This piece closes the belly of a tracked dredging robot, under its slurry pump. Positions are from the pump's axis, x sideways and y rearward; heights are from the ground.

- It spans two hull walls with inner faces at x ±250 and lower edges 110 high.
- A suction duct 108 wide comes in from the front together with the pump, and ends at y 53.
- A socket must reach M8 bolts above the floor at (±220, ±80), (0, 90) and (±78, -45).
- Room runs from y -290 to the travel motors at y 408. A cross beam at y 200 to 260 has its underside 130 high.
- The robot drives forward over silt, and may rest a third of its weight, 1.6 kN, on the belly.
- Water and mud must drain when it is hoisted out.
- 60 a year.

The belly has to slide, drain and let the pump in. I cut it from 3 mm S355 by laser and fold it twice. The front 50 mm rises by 30 mm, so the nose rides up on silt. The rear turns up to 260 mm high, which stiffens that edge and stays clear of the motors.

A slot 116 mm wide, open to the front and ending at y 60, lets the duct slide in with 4 mm each side. Ten 84 mm holes drain the hull. Seven 24 mm holes pass a socket to the bolts.

With these openings about 0.21 m² is left to bear on silt, so 1.6 kN is 7.6 kPa. Beside the slot the floor is a 192 mm cantilever from the wall, and sees about 93 MPa there.

The part in build123d (millimetres):

```python
"""Hull floor. The front is -y; y = 0 lies 70 ahead of the pump's axis, and z = 0 is the ground."""

from math import cos, radians, sin
from build123d import *

SIDES = (1, -1)
Z = Vector(0, 0, 1)
LOW = (Align.CENTER, Align.CENTER, Align.MIN)
HULL_X = 250
HULL_Z = 110
FLOOR_T = 3
KEEL_W = 108
KEEL_SLOT = (KEEL_W + 8, 130)  # width and rear end of its slot in the hull's floor
PIVOT_Y = -240
LEDGE_BOLTS = (220, 80)
PUMP_Y = 70
WEAR_BOLTS = 180


def outline(*corners):
    """A flat face through the corners; (u, v, r) is rounded."""
    with BuildSketch() as sketch:
        with BuildLine():
            Polyline(*[c[:2] for c in corners], close=True)
        make_face()
        for u, v, r in (c for c in corners if len(c) == 3):
            fillet(sketch.vertices().sort_by_distance((u, v, 0))[0], r)
    face = sketch.face()
    return face if face.normal_at().Z > 0 else -face


def beside(line, t):
    """The polyline that runs t to the left of line."""
    points = [Vector(p) for p in line]
    normals = [Z.cross(b - a).normalized() for a, b in zip(points, points[1:])]
    pairs = zip(normals[:1] + normals, normals + normals[-1:])
    return [tuple(p + (m + n) * (t / (1 + m.dot(n))))[:2] for p, (m, n) in zip(points, pairs)]


def strip(line, t, r):
    """The section of a bent sheet, t thick to the left of line, with the inside radius r."""
    other, near, far = beside(line, t), [], []
    for k in range(1, len(line) - 1):
        left = (Vector(line[k]) - Vector(line[k - 1])).cross(Vector(line[k + 1]) - Vector(line[k])).Z > 0
        near.append((*line[k], r + t * left))
        far.append((*other[k], r + t * (not left)))
    return outline(line[0], *near, line[-1], other[-1], *far[::-1], other[0])


def ring(d, count, start=0):
    """Points on a bolt circle."""
    return [(d / 2 * cos(radians(start + k * 360 / count)), d / 2 * sin(radians(start + k * 360 / count))) for k in range(count)]


def grid(w, h):
    return [(a * w / 2, b * h / 2) for a in SIDES for b in SIDES]


BASE_BOLTS = grid(*[2 * a for a in LEDGE_BOLTS])

with BuildPart() as floor:
    extrude(Plane.YZ * strip([(PIVOT_Y + 35, HULL_Z + 30), (PIVOT_Y + 85, HULL_Z), (440, HULL_Z), (440, 260)], FLOOR_T, FLOOR_T), HULL_X, both=True)
    with Locations((0, KEEL_SLOT[1], HULL_Z)):  # the suction duct, or keel, slides in here with the pump
        Box(KEEL_SLOT[0], 400, 100, align=(Align.CENTER, Align.MAX, Align.CENTER), mode=Mode.SUBTRACT)
    with Locations(*[(x, y, HULL_Z) for x in (-150, 0, 150) for y in (-90, 120, 240, 375) if x or y > KEEL_SLOT[1]]):  # drains
        Cylinder(42, FLOOR_T, align=LOW, mode=Mode.SUBTRACT)
    with Locations(*[(x, PUMP_Y + y, HULL_Z) for x, y in ring(WEAR_BOLTS, 3, 90) + BASE_BOLTS]):  # a socket reaches the bolts of wear plate and pump base
        Cylinder(12, FLOOR_T, align=LOW, mode=Mode.SUBTRACT)

result = floor.part
```
